Design the body of an RJ45 plug, latch included. Datums: body front, latch side, centreline.

- Jack: body 11.68 x 6.60 mm for the first 12.4 mm. Latch 6.1 wide to shoulders at 5.89, then 3.25; the jack's ledges reach 1.76 above the body. Nose 6.1 wide, 2.34 ahead at most.
- Eight contact blades, 0.38 thick, at 1.02 pitch, centred 2.0 behind the front, edges 6.02 from the latch side. Heads 2.8 long, 0.32 deep; shanks 1.3 long, 1.66 over barbs.
- Wires 0.95 across, alternately 3.53 and 2.48 from the latch side. A guide 9.0 x 4.1 x 7.7 leads them, front at 4.8, top at 1.25.
- Round cable, 5.5, from behind.

It holds a 50 N cable pull, releases under 10 N, survives a 30 N thumb and 2,500 matings, and mustn't snag on 5 mm cords. Clear, V-0. Four million yearly; our moulds don't fill long walls under 1 mm.

One clear V-0 polycarbonate moulding does it all. The mould's halves draw sideways and free the space under the latch; slides form the cavity from behind and the slots from below.

The latch is an arch, and a ramped guard 2.2 mm high lifts passing cords onto it. Its leaf is 0.4 mm thick to bend under a thumb. Beads across the underside break up the thin lengths so that they fill. A stop and two posts take a hard push.

Eight blind 1.06 mm passages receive the wires. Blade slots are 1.36 mm long, so the barbs bite 0.15 mm at each end, and the groove floors, 5.7 mm from the latch side, set the contact height.

The rear grows to 7.92 mm to take the cable. Its step's face stands at 12.5 mm, with an inner radius of 0.1 mm that starts at the 12.4 asked; the outer corners' 0.55 mm would start at 11.95 mm, 0.45 mm short, and a sharp corner would be a notch in the polycarbonate. In the rear a hinged bar, moulded clear of the cable, is pressed in at the crimp. It leaves 2.4 mm to the roof, and its heel locks 0.3 mm over a ledge.

The model, in FreeCAD:

```python
"""Plug housing. As crimped, or as moulded. The draft of its top and bottom is shared about the standard's height."""

import FreeCAD as App
import Part
from FreeCAD import Vector
from math import cos, hypot, radians, sin, tan

WIDTH, PITCH, LATCH_W, LEVER_W, SHOULDER_Y = 11.68, 1.02, 6.1, 3.25, 5.89
HEIGHT = 6.6
GROOVE_W = 0.56
SHOULDER_Z = 2.7
PINS = range(1, 9)
LENGTH, NOSE, STEP_Y, RAMP_Y, EDGE_R = 21.5, 1.4, 12.4, 9, 0.4
REAR_HEIGHT, NOSE_TOP, NOSE_BOTTOM, LEAD_IN_R, STEP_R, DRAFT = 7.92, 1.4, -2, 1.2, 0.55, 0.5
STEP_ROOT_R = 0.1  # of the step's inner corner, which starts at STEP_Y to leave the jack its full length
CAVITY_W, CAVITY_Y, ROOF, GUIDE_FLOOR, JACKET_FLOOR = 9.5, 4.8, 1, -5.45, -5.6
MOUTH_L, MOUTH_TOP, MOUTH_BOTTOM = 1.5, -0.7, -6.7  # a funnel that takes the round cable and presses it oval
ROW_Z, STAGGER, PASSAGE_D, FUNNEL_D, WIRE_TIP_Y = -3, 1.05, 1.06, 1.25, 1.05  # two rows of wire passages
GROOVE_L, GROOVE_Z, GROOVE_LEAD, SLOT_W = 3.55, -5.7, 0.3, 0.4
SLOPE = tan(radians(DRAFT))
CREST_Y, GUARD_Y, GUARD_W, SHOULDER_R = 14.2, 19, 5, 0.25
LEAF_L, RAMP_L, LEAF_ANGLE, LEVER_ANGLE, TAIL_ANGLE, CREST_R = 3.9, 1.8, 9, 19, 34, 2
ROOT_Y, ROOT_R, GUSSET_Y, GUSSET_R = -0.3, 0.35, 0.2, 0.6  # the nose widens into the body, to take a pull on the shoulders
LEAF_T, LEVER_T, LATCH_T = 0.4, 0.65, 1.2  # of the leaf, of the lever as it nears the crest, and of shoulders and tail
LEAF_BEADS, LEVER_BEADS, BEAD_R = [2], [1.6], 0.3  # places along each; beads on the underside let the thin arch fill
FOOT_Z, GUARD_Z = 2.7, 3  # the tail drops in front of the guard; one that slid on the body would have to be thinner
STOP_Z = 2.6
STOP_L = 1.1
POSTS, POST_L = [(3.8, 1.85), (6, 2.25)], 1.1  # place along the lever and height; they land with the stop, so that a hard push doesn't sag the lever
HINGE_Y, HINGE_Z, HINGE_L, HINGE_T = 14.1, -6.1, 1, 0.35
BAR_L, BAR_T, BAR_W, BAR_TURN, NECK_L, NECK_T, LEG_T = 4, 1.2, 7.4, 41, 1, 0.5, 1.45
WINDOW_W, LEDGE_Y, LEDGE_Z, LOCK = 8.6, 18.4, -6, 0.3
BLADE_Y = 2
BARB = 0.18
SHANK_L = 1.3  # short, so that the webs between the slots fill
SLOT_L = SHANK_L + 0.06  # as moulded, 0.3 less than across the barbs
TRACK_L, TRACK_H = SHANK_L + 2 * BARB - 0.08, 1.7  # as ploughed by the barbs, still gripping them
JACKET_Y = 12.5


def pin_place(pin):
    """x and z of a wire's passage: odd pins in the row near the contacts, even pins in the far one."""
    return (pin - 4.5) * PITCH, ROW_Z + STAGGER / 2 * (-1) ** pin


def rounded(corners):
    """A closed wire from the point and the radius of each corner."""
    bends = []
    for i, (point, r) in enumerate(corners):
        before = (corners[i - 1][0] - point).normalize()
        after = (corners[(i + 1) % len(corners)][0] - point).normalize()
        half = before.getAngle(after) / 2
        reach = r / tan(half)
        middle = point + (before + after).normalize() * (r / sin(half) - r)
        bends.append((point + before * reach, middle, point + after * reach))
    edges = []
    for i, (start, middle, end) in enumerate(bends):
        edges.append(Part.makeLine(bends[i - 1][2], start))
        if corners[i][1]:
            edges.append(Part.Arc(start, middle, end).toShape())
    return Part.Wire(edges)


def outline(corners):
    """A polygon in y and z from the two coordinates and the radius of each corner."""
    return Part.Face(rounded([(Vector(0, y, z), r) for y, z, r in corners]))


def plate(points, x, width):
    """A polygon in y and z, extruded to a width centred on x."""
    corners = [Vector(x - width / 2, y, z) for y, z in points]
    return Part.Face(Part.makePolygon(corners + corners[:1])).extrude(Vector(width, 0, 0))


def drafted(face, width):
    """A solid with the face in its middle, narrowed by the draft to both sides."""
    middle = face.OuterWire
    side = middle.makeOffset2D(-SLOPE * width / 2, join=2).Wires[0].translated(Vector(width / 2, 0, 0))
    half = Part.makeLoft([middle, side], True, True)
    return half.fuse(half.mirror(Vector(0, 0, 0), Vector(1, 0, 0))).removeSplitter()


def cavity_width(y):
    return CAVITY_W - 2 * SLOPE * (LENGTH - y)


def roof_z(y):
    return -ROOF - SLOPE * (LENGTH - y)


def make_cavity():
    """The room for jacket and load bar, and eight blind passages for the wire ends."""
    bar_floor = HINGE_Z + HINGE_T / 2
    floors = [(CAVITY_Y, GUIDE_FLOOR), (RAMP_Y, GUIDE_FLOOR - 0.05), (JACKET_Y, JACKET_FLOOR), (HINGE_Y - HINGE_L / 2, bar_floor),
              (HINGE_Y + BAR_L, bar_floor), (LEDGE_Y, LEDGE_Z), (LENGTH - MOUTH_L, LEDGE_Z - 0.05)]
    sections = []
    for y, roof, floor in [*[(y, roof_z(y), floor) for y, floor in floors], (LENGTH, MOUTH_TOP, MOUTH_BOTTOM)]:
        x = cavity_width(y) / 2
        corners = [(-x, floor), (x, floor), (x, roof), (-x, roof)]
        sections.append(rounded([(Vector(cx, y, cz), EDGE_R) for cx, cz in corners]))
    cavity = Part.makeLoft(sections, True, True)

    passage_l, funnel_l = CAVITY_Y - WIRE_TIP_Y, FUNNEL_D / 2
    for x, z in map(pin_place, PINS):
        passage = Part.makeCone(PASSAGE_D / 2, PASSAGE_D / 2 + SLOPE * passage_l, passage_l,
                                Vector(x, WIRE_TIP_Y, z), Vector(0, 1, 0))
        funnel = Part.makeCone(FUNNEL_D / 2, FUNNEL_D / 2 - funnel_l * tan(radians(20)), funnel_l,
                               Vector(x, CAVITY_Y, z), Vector(0, -1, 0))
        cavity = cavity.fuse(passage).fuse(funnel)
    return cavity.removeSplitter()


def make_slots(crimped):
    """Grooves for the jack's springs, blade slots through to the wires, and the anchor bar's window. The barbs plough their own tracks."""
    front = HINGE_Y - HINGE_L / 2
    slots = plate([(front - 0.1, -REAR_HEIGHT), (LEDGE_Y + 0.6, -REAR_HEIGHT), (LEDGE_Y, LEDGE_Z - HINGE_T),
                   (LEDGE_Y, GUIDE_FLOOR), (front, GUIDE_FLOOR), (front, HINGE_Z - HINGE_T / 2)], 0, WINDOW_W)
    for x, z in map(pin_place, PINS):
        groove = plate([(-GROOVE_LEAD, -REAR_HEIGHT), (GROOVE_L, -REAR_HEIGHT), (GROOVE_L, GROOVE_Z),
                        (1.5 * GROOVE_LEAD, GROOVE_Z), (-GROOVE_LEAD, GROOVE_Z + 1.5 * GROOVE_LEAD)], x, GROOVE_W)
        blade = Part.makeBox(SLOT_W, SLOT_L, z - GROOVE_Z, Vector(x - SLOT_W / 2, BLADE_Y - SLOT_L / 2, GROOVE_Z))
        slots = slots.fuse(groove).fuse(blade)
        if crimped:
            track = Part.makeBox(SLOT_W, TRACK_L, TRACK_H, Vector(x - SLOT_W / 2, BLADE_Y - TRACK_L / 2, GROOVE_Z))
            slots = slots.fuse(track)
    return slots.removeSplitter()


def make_anchor_bar(turn=BAR_TURN):
    """An elbow that swings on its hinge and sinks into the jacket. Its neck lets the leg spring past the ledge, on which the notched heel then stands."""
    top, neck = HINGE_T / 2, BAR_L - LEG_T - NECK_L
    turn_back = App.Rotation(Vector(0, 0, 1), -BAR_TURN)
    heel = []
    for along, up in ((0, -HINGE_T), (0, 0), (LOCK, 0)):
        notch = turn_back.multVec(Vector(LEDGE_Y - HINGE_Y + along, LEDGE_Z - HINGE_Z + up, 0))
        heel.append((notch.x, notch.y, 0))
    elbow = outline([(0, top, 0), (0, -top, 0), (HINGE_L / 2, -top, 0), (HINGE_L / 2 + 0.05, top - BAR_T, 0), (neck - 0.05, top - BAR_T, 0),
                     (neck, top - NECK_T, 0.25), (BAR_L - LEG_T, top - NECK_T, 0.25), (BAR_L - LEG_T + 0.05, heel[0][1], 0),
                     *heel, (BAR_L, top, 0.25)])
    arc = Part.Arc(Vector(0, 0, top), Vector(0, -top, 0), Vector(0, 0, -top)).toShape()
    hinge = Part.Face(Part.Wire([arc, Part.makeLine(Vector(0, 0, -top), Vector(0, 0, top))]))
    bar = elbow.extrude(Vector(BAR_W, 0, 0)).fuse(hinge.extrude(Vector(BAR_W, 0, 0))).removeSplitter()
    bar = bar.rotated(Vector(0, 0, 0), Vector(1, 0, 0), turn)
    return bar.translated(Vector(-BAR_W / 2, HINGE_Y, HINGE_Z))


def latch_side():
    """The arch from the side: nose, leaf, shoulders, lever with its posts, crest with a stop under it, tail, and the beads."""
    axis = Vector(0, 0, 1)
    leaf = App.Placement(Vector(ROOT_Y, NOSE_TOP, 0), App.Rotation(axis, LEAF_ANGLE))
    lever = App.Placement(Vector(SHOULDER_Y, SHOULDER_Z, 0), App.Rotation(axis, LEVER_ANGLE))
    lever_l = (CREST_Y - SHOULDER_Y) / cos(radians(LEVER_ANGLE))
    tail = lever * App.Placement(Vector(lever_l, 0, 0), App.Rotation(axis, -LEVER_ANGLE - TAIL_ANGLE))
    tail_l = (tail.Base.y - FOOT_Z) / sin(radians(TAIL_ANGLE))

    def on(line, along, depth, radius=0):
        point = line.multVec(Vector(along, -depth, 0))
        return point.x, point.y, radius

    def under_lever(along):
        return on(lever, along, LEAF_T + (LEVER_T - LEAF_T) * along / (lever_l - STOP_L), BEAD_R)

    posts = []
    for along, height in POSTS:
        front, back = along - POST_L / 2, along + POST_L / 2
        posts += [under_lever(front), on(lever, front, height, EDGE_R), on(lever, back, height, EDGE_R), under_lever(back)]
    stop = under_lever(lever_l - STOP_L), on(tail, LATCH_T, LATCH_T, BEAD_R)
    arch = outline([(-NOSE, NOSE_TOP, EDGE_R), (-NOSE, NOSE_BOTTOM, EDGE_R), (NOSE, NOSE_BOTTOM, 0), (NOSE, 0, 0), (GUSSET_Y, 0, GUSSET_R),
                    on(leaf, -0.2, LEAF_T, ROOT_R), on(leaf, LEAF_L - 0.1, LEAF_T, BEAD_R), on(leaf, LEAF_L, LATCH_T, BEAD_R),
                    on(lever, -0.2, LATCH_T, BEAD_R), under_lever(0), *posts,
                    stop[0], (stop[0][0], STOP_Z, EDGE_R), (stop[1][0], STOP_Z, EDGE_R), stop[1],
                    on(tail, tail_l - LATCH_T / tan(radians(TAIL_ANGLE)), LATCH_T, 1), on(tail, tail_l, 0, SHOULDER_R),
                    on(tail, 0, 0, CREST_R), on(lever, -RAMP_L, 0, CREST_R), on(leaf, 0, 0)])
    side = arch.extrude(Vector(LATCH_W / 2, 0, 0))
    round_r = LATCH_T / 2 - 0.02
    for line, beads in ((leaf, LEAF_BEADS), (lever, LEVER_BEADS)):
        for along in beads:
            y, z, _ = on(line, along, LATCH_T / 2)
            bead = Part.makeCylinder(round_r, LATCH_W / 2, Vector(0, y, z), Vector(1, 0, 0))
            side = side.fuse(bead).removeSplitter()
            roots = [e for e in side.Edges if e.BoundBox.XLength > 1
                     and abs(hypot(e.CenterOfMass.y - y, e.CenterOfMass.z - z) - round_r) < 1e-4]
            side = side.makeFillet(BEAD_R, roots)
    return min(side.Faces, key=lambda f: f.CenterOfMass.x)


def make_latch():
    """The arch, narrowed behind its shoulders, and the guard that lifts a passing cord onto it."""
    beside_lever = Part.makeBox(LATCH_W, LENGTH, REAR_HEIGHT, Vector(LEVER_W / 2, SHOULDER_Y, 0))
    beside_lever = beside_lever.makeFillet(SHOULDER_R, [e for e in beside_lever.Edges if e.BoundBox.ZLength > 1])
    guard = drafted(outline([(GUARD_Y, -0.2, 0), (LENGTH, -0.2, 0), (GUARD_Y, GUARD_Z, EDGE_R)]), GUARD_W)
    latch = drafted(latch_side(), LATCH_W).cut(beside_lever)
    return latch.cut(beside_lever.mirror(Vector(0, 0, 0), Vector(1, 0, 0))).fuse(guard)


crimped = True

bottom = -HEIGHT - SLOPE * WIDTH / 2
side = outline([(0, 0, 0), (0, bottom, LEAD_IN_R), (STEP_Y + STEP_ROOT_R, bottom, STEP_ROOT_R), (STEP_Y + STEP_ROOT_R, -REAR_HEIGHT, STEP_R),
                (LENGTH, -REAR_HEIGHT, STEP_R), (LENGTH, 0, 0)])
housing = drafted(side, WIDTH)
ends = [f for f in housing.Faces if abs(abs(f.CenterOfMass.x) - WIDTH / 2) < 1e-4]
housing = housing.makeFillet(EDGE_R, [e for f in ends for e in f.Edges])
housing = housing.fuse(make_latch()).removeSplitter()
housing = housing.cut(make_cavity()).cut(make_slots(crimped)).removeSplitter()
hinge = Part.makeBox(BAR_W, HINGE_L, HINGE_T, Vector(-BAR_W / 2, HINGE_Y - HINGE_L, HINGE_Z - HINGE_T / 2))
housing = housing.fuse(hinge).removeSplitter()
housing = housing.fuse(make_anchor_bar(BAR_TURN if crimped else 0)).removeSplitter()

result = housing
Part.show(result)
```
